When the fork carriage of a driverless truck is raised, the rear of its steering gear lies open to fingers and film scraps; a guard must close it. Taking the steering axis as centre and heights from the floor, the gear turns at radius 98 between 218 and 232, and a bearing of radius 60 sits above it from 236. A steel bridge, underside at 249, ends in a flat edge 45 behind the axis, with M4 threads at 76 to each side, 255 high; between them it bulges past that edge, to radius 70 about the axis. The lowered carriage leaves room to 110 behind the axis and, from 62 behind it, 91 to each side. The gear must come out downwards with the guard in place. It carries no load but knocks, indoors in paper dust, and 60 are needed each year.

The shape is a piece of a round box: a curved wall, a roof and two lugs. In sheet metal that means rolling and welding, and 60 a year pay for no mould. Printed in PA12 powder it is one piece without tools.

The wall has an inside radius of 100, which leaves 2 mm round the teeth, and is 3 thick. Its outside at 103 stays 7 short of the carriage. It hangs from 248.5 down to 204, well below the gear, and has no floor, so the gear drops out.

The roof runs in to radius 64, 4 clear of the bearing, and lies 0.5 under the bridge's level. Everything ahead of the bridge's flat edge is cut away. Two lugs, 18 wide and 3 thick, stand up against that edge, each with a 4.5 hole for its screw.

CAD program (build123d, mm):

```python
"""Gear guard. Covers the ring gear's teeth where the raised carriage leaves them open; the gear drops out under it."""

import math
from build123d import *

SIDES = (-1, 1)
SEAM = 0.5
MAST_FRONT = 170
MAST_DEEP = 75
MAST_BACK = MAST_FRONT + MAST_DEEP
BRIDGE_LOW = 249
BRIDGE_T = 12
STEER_X = 200
SLEW = (55, 120, 15)
SHROUD_R, SHROUD_T, SHROUD_LOW, SHROUD_SCREW_Y = 100, 3, 204, 76
CLEAR = {3: 3.4, 4: 4.5, 5: 5.5, 6: 6.6, 8: 9}
AFT = (1, 0, 0)
HANGS = (Align.CENTER, Align.CENTER, Align.MAX)


def seat(at, way):
    """The place of a screw or hole: z points out of the work."""
    return Location(Plane(at, z_dir=way))


def polygon(points):
    """A face through the points; a third number rounds that corner."""
    turn = sum(a[0] * b[1] - a[1] * b[0] for a, b in zip(points, points[1:] + points[:1]))
    with BuildSketch() as face:
        Polygon(*[p[:2] for p in (points if turn > 0 else points[::-1])], align=None)
        for p in points:
            if len(p) > 2:
                fillet(face.vertices().sort_by_distance((p[0], p[1], 0))[0], p[2])
    return face.sketch


def chamfered(profile):
    """A turned profile of (radius, z), in which a third number chamfers that corner."""
    points = []
    for before, p, after in zip(profile[-1:] + profile[:-1], profile, profile[1:] + profile[:1]):
        for q in (before, after) if len(p) > 2 else ():
            share = p[2] / math.dist(p[:2], q[:2])
            points.append((p[0] + (q[0] - p[0]) * share, p[1] + (q[1] - p[1]) * share))
        points += [p] if len(p) == 2 else []
    return points


def turned(profile, mode=Mode.ADD):
    """Revolves a profile about z."""
    with BuildSketch(Plane.XZ) as section:
        add(polygon(chamfered(profile)))
    revolve(section.sketch, Axis.Z, mode=mode)


def drilled(places, d, deep):
    with Locations(*places):
        Cylinder(d / 2, deep, align=HANGS, mode=Mode.SUBTRACT)


SHROUD_SCREWS = [seat((MAST_BACK - STEER_X + SHROUD_T, s * SHROUD_SCREW_Y, BRIDGE_LOW + BRIDGE_T / 2), AFT) for s in SIDES]

inner, outer, top, back = SLEW[1] / 2 + 4, SHROUD_R + SHROUD_T, BRIDGE_LOW - SEAM, MAST_BACK - STEER_X
with BuildPart() as guard:
    turned([(SHROUD_R, SHROUD_LOW), (outer, SHROUD_LOW), (outer, top, 2), (inner, top), (inner, top - SHROUD_T), (SHROUD_R, top - SHROUD_T, 2)])
    split(bisect_by=Plane.YZ.offset(back))
    with BuildSketch(Plane.YZ.offset(back)):
        with Locations(*[(s * SHROUD_SCREW_Y, BRIDGE_LOW + BRIDGE_T / 2 - 1.5) for s in SIDES]):
            RectangleRounded(18, BRIDGE_T + 3, 1)
    extrude(amount=SHROUD_T)
    drilled(SHROUD_SCREWS, CLEAR[4], SHROUD_T)

result = guard.part
```
